Four panes in the doors of each pass box need a bond to the aluminium frames behind them; at 600 boxes that makes 2400 bonds a year.

- The pane is toughened glass, 355 x 365 x 5 mm, 1.62 kg, and stands upright.
- The frame's flat face is 29 mm wide round a clear view of 300 x 310 mm. It is made of four bars with mitred corners, which may differ slightly in height. It lies 6 mm below the door's skin, and the glass must end flush with the skin.
- Round the pane runs a 1.5 mm joint, filled later with silicone. The bond must stay out of it.
- The bond must hold the pane at once, so that the door can be turned over for the other side.
- It is visible through the glass and should look even.
- The temperature runs from 15 to 30 °C. The glass stops the chamber's UV-C light.

Liquid adhesive would need a fixture to set its thickness and time to cure. A structural tape of closed-cell acrylic foam holds as soon as the pane is pressed on, and it evens out small steps at the frame's mitres.

It is 1 mm thick, which with the 5 mm glass fills the 6 mm depth. From 15 to 30 °C aluminium grows about 0.08 mm more than glass over 365 mm. That is 0.04 mm at each end, little shear for 1 mm of foam.

The outside is the pane's own 355 x 365 mm, so the silicone joint stays free. The inside is the clear view, 300 x 310. The band is thus 27.5 mm wide and leaves no gap to see through the glass. Its 36,600 mm² carry 16 N, under 0.001 MPa.

I cut it as one closed frame on a steel-rule die. Strips would waste less tape, but their four butt joints could let moist air between the panes.

CAD program (FreeCAD, mm):

```python
"""Glazing tape."""

import FreeCAD as App
import Part
from FreeCAD import Vector

WINDOW_W, WINDOW_H, BORDER = 358, 368, 29
PANE_GAP = 1.5
TAPE_T = 1
PANE = (WINDOW_W - 2 * PANE_GAP, WINDOW_H - 2 * PANE_GAP)
outer = PANE
inner = (WINDOW_W - 2 * BORDER, WINDOW_H - 2 * BORDER)
t = TAPE_T
r = 1


def rounded_plate(w, h):
    plate = Part.makeBox(w, h, t, Vector(-w / 2, -h / 2, 0))
    corners = [e for e in plate.Edges if e.BoundBox.ZLength > t / 2]
    return plate.makeFillet(r, corners)


ring = rounded_plate(*outer).cut(rounded_plate(*inner))

result = ring
Part.show(result)
```
